The helmet of a toy robot closes in two halves, and their joint runs across the top of the head from ear to ear. A green, see-through cap is to cover most of that joint. Heights are from the ear cups' centre, on the head's axis.

- Helmet dome, half width by half depth: 21.2 × 23.5 mm at 10 mm up, 17.8 × 20.5 at 17, 13 × 16 at 22, and 6.5 × 9 at 26, where it ends.
- Two 3.1 mm holes go down through the joint, 9 mm left and right of the axis.
- A raised crest stands on the front of the dome, within 8.6 mm of the centre line and from 2.6 mm ahead of the joint.
- A headset band arches over the joint, with an inner radius of 23.1 mm about a point 7.7 mm up.
- The ear cups end 10 mm up.
- No load but handling and drops.
- 100,000 a year.

See-through and knocked about on top of the head: that points to tinted polycarbonate, which is tougher than clear styrene or acrylic. Injection moulding gives the double curve in one shot.

The cap follows the dome at a gap of 0.15 mm, which leaves room for cement, and is 1.4 mm thick. Its top is then about 3 mm under the band, but at the lower edge only about 0.5 mm is left between them. At the sides the edge lies 12.5 mm up, clear of the ear cups; in front and behind it climbs over the dome. The mould's parting line follows it, and needs no slides, as every face draws straight up or down.

Two 3 mm pegs drop into the holes in the joint. They place the cap while the cement sets, and tie it to both helmet halves.

In front the edge steps back to about 2 mm ahead of the joint between the pegs, which clears the crest. On both sides of it the cap reaches about 10 mm forward.

CAD program (CadQuery, mm):

```python
"""Crown. Origin on the floor under the robot, on the head's axis: the ear cups' centre is at z = 287, and the front is toward -y."""

from math import cos, pi, radians, sin, tan
import cadquery as cq

KEY = 0.4  # how far bosses and ribs reach into a wall
DRAFT = 2  # outer faces of the shells
GAP = 0.15  # under a trim panel
PEG_D = 3


def both(half):
    """A whole outline from its +x half."""
    return [*half, *((-x, y) for x, y in reversed(half))]


HELMET_FRONT = [  # z, half the width, depth to the front
    (261, 11, 15), (265, 16, 20.5), (271, 19.6, 23.5), (278, 21.4, 24.5), (288, 22.3, 24.5),
    (297, 21.2, 23.5), (304, 17.8, 20.5), (309, 13, 16), (313, 6.5, 9)]
FULL = 2.3  # exponent of the squared ellipse
CROWN_PLAN, CROWN_Z, CROWN_WALL = both([(9, -2.2), (11, -9.5), (30, -10), (30, 12), (9, 13)]), 299.5, 1.4
CROWN_PEGS = [(-9, 0), (9, 0)]


def contour(outline, height, inset=0.0):
    """The corners of a counterclockwise outline at a height, drawn inward by inset."""
    points = [cq.Vector(x, y, 0) for x, y in outline]
    corners = []
    for before, p, after in zip(points[-1:] + points[:-1], points, points[1:] + points[:1]):
        a, b = (p - before).normalized(), (after - p).normalized()
        corners.append(p + cq.Vector(-a.y - b.y, a.x + b.x, 0) * (inset / (1 + a.dot(b))) + cq.Vector(0, 0, height))
    return corners


def prism(outline, start, end, draft=1.0):
    """An extrusion that narrows toward its end."""
    low, high = contour(outline, start), contour(outline, end, (end - start) * tan(radians(draft)))
    sides = zip(low, low[1:] + low[:1], high[1:] + high[:1], high)
    faces = [cq.Face.makeFromWires(cq.Wire.makePolygon(list(ring), close=True)) for ring in (low, high, *sides)]
    return cq.Workplane(obj=cq.Solid.makeSolid(cq.Shell.makeShell(faces)))


def row_at(rows, v):
    """The sizes at v, on curves through the rows that never overshoot them."""
    rates = [[(q - p) / (b[0] - a[0]) for p, q in zip(a[1:], b[1:])] for a, b in zip(rows, rows[1:])]
    slopes = [rates[0], *([2 * p * q / (p + q) if p * q > 0 else 0 for p, q in zip(a, b)] for a, b in zip(rates, rates[1:])), rates[-1]]
    if not rows[0][0] < v < rows[-1][0]:
        k = 0 if v <= rows[0][0] else -1
        return [p + s * (v - rows[k][0]) for p, s in zip(rows[k][1:], slopes[k])]
    k = max(i for i, row in enumerate(rows) if row[0] <= v)
    step = rows[k + 1][0] - rows[k][0]
    t = (v - rows[k][0]) / step
    return [(1 + 2 * t) * (1 - t) ** 2 * a + t * (1 - t) ** 2 * step * p + t * t * (3 - 2 * t) * b + t * t * (t - 1) * step * q
            for a, b, p, q in zip(rows[k][1:], rows[k + 1][1:], slopes[k], slopes[k + 1])]


def skin_point(v, angle):
    """A point of the outside at height v: a squared ellipse from seam to seam, leaning in by the draft."""
    edge, top = row_at(HELMET_FRONT, v)
    if angle >= 90:
        edge = -edge
    c, s = abs(cos(radians(angle))) ** FULL, abs(sin(radians(angle))) ** FULL
    rise = top * (s / (c + s)) ** (1 / FULL)
    lean = 1 - 1.3 * tan(radians(DRAFT)) * abs(rise / edge)
    return cq.Vector(edge * lean * (c / (c + s)) ** (1 / FULL), -rise, v)


def bspline(net):
    """The uniform cubic B-spline with the control points net, drawn through its knots."""
    inner = net[2:-2]
    knots = [
        net[0],
        (net[1] * 3 + net[2] * 7 + net[3] * 2) * (1 / 12),
        *((a + b * 4 + c) * (1 / 6) for a, b, c in zip(inner, inner[1:], inner[2:])),
        (net[-2] * 3 + net[-3] * 7 + net[-4] * 2) * (1 / 12),
        net[-1],
    ]
    tangents = [(net[1] - net[0]) * 3, (net[-1] - net[-2]) * 3]
    return cq.Edge.makeSpline(knots, tangents=tangents, parameters=[float(k) for k in range(len(knots))], scale=False)


def skin(offset=0.0):
    """The solid front half of the helmet, grown by offset. It reaches a little past the seam, where it is trimmed later."""
    first, last = HELMET_FRONT[0][0], HELMET_FRONT[-1][0]
    count, sections = 16, []
    for v in (first - offset + (last - first + 2 * offset) * (k / count - 0.06 * sin(2 * pi * k / count)) for k in range(count + 1)):
        net = []
        for angle in (0, 3, *range(10, 171, 10), 177, 180):
            across = skin_point(v, min(angle + 1, 180)) - skin_point(v, max(angle - 1, 0))
            normal = (skin_point(v + 1.5, angle) - skin_point(v - 1.5, angle)).cross(across).normalized()
            flat = cq.Vector(normal.x, normal.y, 0)
            net.append(skin_point(v, angle) + flat * (offset / max(flat.dot(flat), 0.2)))
        past = 2 - 0.5 * offset
        for end, ahead in ((0, 1), (-1, -2)):
            way = net[end] - net[ahead]
            net[end] = net[end] + way * ((past - net[end].y) / way.y)
        tilt = tan(radians(DRAFT)) * (2 * (v - first) / (last - first) - 1)
        net = [cq.Vector(p.x, p.y, v + tilt * p.y) for p in net]
        sections.append(cq.Wire.assembleEdges([bspline(net), cq.Edge.makeLine(net[-1], net[0])]))
    return cq.Workplane(obj=cq.Solid.makeLoft(sections))


def crown_dome(offset):
    """The top of the helmet, front and back, grown by offset."""
    limit = cq.Workplane("XY").box(80, 40, 40, centered=(True, False, False)).translate((0, -40, 290))
    front = skin(offset).intersect(limit)
    return front.union(front.mirror("XZ"))


crown = crown_dome(GAP + CROWN_WALL).intersect(prism(CROWN_PLAN, CROWN_Z, 320)).cut(crown_dome(GAP))

# pegs, turned so that their seam lines stay off the dome's ridge
peg = cq.Workplane("XY", origin=(0, 0, 308)).circle(PEG_D / 2).extrude(12).rotate((0, 0, 0), (0, 0, 1), 17)
peg_limit = crown_dome(GAP + KEY)
for x, y in CROWN_PEGS:
    crown = crown.union(peg.translate((x, y, 0)).intersect(peg_limit))

result = crown
```
